- Job: close the space between the front panel of a cleaning robot and its depth camera, so that the camera sees out and not into the machine.
- Datum: centre of the camera mouth on the panel's flat back face; depths run rearward.
- Panel mouth: 136 x 43 mm.
- Two bosses of the outer bezel come through the panel at 78 mm to each side. They are 6.4 mm across at the root, end 6.5 mm deep and have 2.3 mm pilot holes open to the rear.
- Camera face: 96 x 25 mm, 17.2 mm deep. Its three 10 mm lenses sit at -32, -10 and +32 mm.
- A steel frame crosses from 14 to 16 mm deep, with a 128 x 38 mm opening round the camera's axis.
- Load: its own weight and driving shocks. Indoors, damp air.
- 1,200 a year.

The hood has to shrink from the panel's mouth to the lenses in 16 mm. I make it a funnel with walls at 37.5 degrees, about 2 mm thick. It starts at 136 x 43 mm and ends in a wall with a 90 x 16 mm window, which spans all three lenses. The camera stands about 35 mm up a bent steel tab, where half a degree in the bend moves it 0.3 mm. A funnel 17 mm deep would stop only 0.2 mm short of the camera, and the hood could push on it. So the funnel ends 16 mm deep, which leaves 1.2 mm.

Where it passes the steel frame the funnel is at most 119.5 x 26.5 mm outside, which leaves 4 mm at each end.

A 2 mm flange of 172 x 53 mm lies on the panel. At each boss a well takes the boss down to a 2 mm floor. A screw from behind clamps bezel, panel and hood together, with nothing showing in front. The wells are 6.8 mm deep inside and 8.8 mm outside, which leaves 0.3 mm between boss and floor. In a well of 6.5 mm, as deep as the boss, a boss that comes out slightly long would meet the floor first and leave the panel loose.

ABS is injection moulded. The sloping funnel leaves the mould easily, and the wells have 1 degree of draft.

CAD program (build123d, mm):

```python
"""Camera hood."""

import math
from build123d import *

CUT = Mode.SUBTRACT
DRAFT = 1
WALL = 3
MOUTH = (136, 43)
THROAT = (108, 20)
HOOD_DEPTH = 18
HOOD_PITCH = 156


def level(z):
    return Plane.XY.offset(z)


def poly(*points):
    """A closed outline; a third number rounds that corner."""
    if sum(a[0] * b[1] - a[1] * b[0] for a, b in zip(points, points[1:] + points[:1])) < 0:
        points = points[::-1]
    corners = []
    for i, p in enumerate(points):
        a, b, c = (Vector(q[0], q[1]) for q in (points[i - 1], p, points[(i + 1) % len(points)]))
        if len(p) > 2 and p[2]:
            u, w = (a - b).normalized(), (c - b).normalized()
            half = math.radians(u.get_angle(w)) / 2
            run = p[2] / math.tan(half)
            corners.append((b + u * run, b + (u + w).normalized() * (p[2] / math.sin(half) - p[2]), b + w * run))
        else:
            corners.append((b,))
    edges = []
    for here, following in zip(corners, corners[1:] + corners[:1]):
        if len(here) == 3:
            edges.append(Edge.make_three_point_arc(*here))
        if (following[0] - here[-1]).length > 1e-6:
            edges.append(Edge.make_line(here[-1], following[0]))
    return Face(Wire(edges))


def rect(u0, u1, v0, v1, r=0, grow=0):
    (u0, u1), (v0, v1) = sorted((u0, u1)), sorted((v0, v1))
    return poly(*((u, v, r + grow if r else 0) for u, v in ((u0 - grow, v0 - grow), (u1 + grow, v0 - grow), (u1 + grow, v1 + grow), (u0 - grow, v1 + grow))))


def centred(size, u=0, v=0, r=0, grow=0):
    return rect(u - size[0] / 2, u + size[0] / 2, v - size[1] / 2, v + size[1] / 2, r, grow)


def oval(size, u=0, v=0, grow=0):
    return centred(size, u, v, min(size) / 2, grow)


def disc(d, u=0, v=0):
    return Face(Wire.make_circle(d / 2, Plane((u, v, 0))))


def polar(r, angle, u=0, v=0):
    return u + r * math.cos(math.radians(angle)), v + r * math.sin(math.radians(angle))


def ring(pcd, count, start=0, u=0, v=0):
    return [polar(pcd / 2, start + 360 * k / count, u, v) for k in range(count)]


def prism(sketch, plane, depth, draft=0, mode=Mode.ADD):
    """Extrudes one or several outlines from a plane; with draft they narrow as they go."""
    faces = sketch if isinstance(sketch, list) else [sketch]
    if not draft:
        return extrude([plane.location * f for f in faces], amount=depth, dir=plane.z_dir, mode=mode)
    solids = [Solid.extrude_taper(f, (0, 0, abs(depth)), draft) for f in faces]
    return add([plane.location * (s if depth > 0 else s.mirror(Plane.XY)) for s in solids], mode=mode)


def posts(spots, d, plane, depth, draft=0, mode=Mode.ADD):
    prism([disc(d, *p) for p in spots], plane, depth, draft, mode)


def holes(spots, d, plane, depth, draft=0):
    prism([disc(d, *p) for p in spots], plane, depth, draft, CUT)


def wells(spots, plane, depth, bore, hole, floor=2.5):
    """Cored bosses, open to the front, that take in the bezel's bosses; the screw's head lies on the rear of the floor."""
    way = math.copysign(1, depth)
    posts(spots, bore + 4, plane, depth, DRAFT)
    holes(spots, bore + 0.1, plane.offset(-way * WALL), depth + way * (WALL - floor), DRAFT)
    holes(spots, hole, plane, depth)


HOOD_SLOPE = math.degrees(math.atan2((MOUTH[1] - THROAT[1]) / 2, HOOD_DEPTH - WALL))

depth, slope = HOOD_DEPTH - WALL - 1, HOOD_SLOPE  # stops 1 mm before the throat, clear of the camera
with BuildPart() as hood:
    prism(centred((HOOD_PITCH + 16, MOUTH[1] + 10), r=8), level(0), 2)
    prism(centred(MOUTH, r=14, grow=2.5), level(0), depth + 2, slope)
    prism(centred(MOUTH, r=14), level(0), depth, slope, CUT)
    prism(oval((THROAT[0] - 18, THROAT[1] - 4)), level(depth), 2, mode=CUT)
    wells(ring(HOOD_PITCH, 2), level(0), 8.8, 6.8, 3.2, floor=2)  # 0.3 mm deeper than the bezel's bosses, so that the flange grips the panel

result = hood.part
```
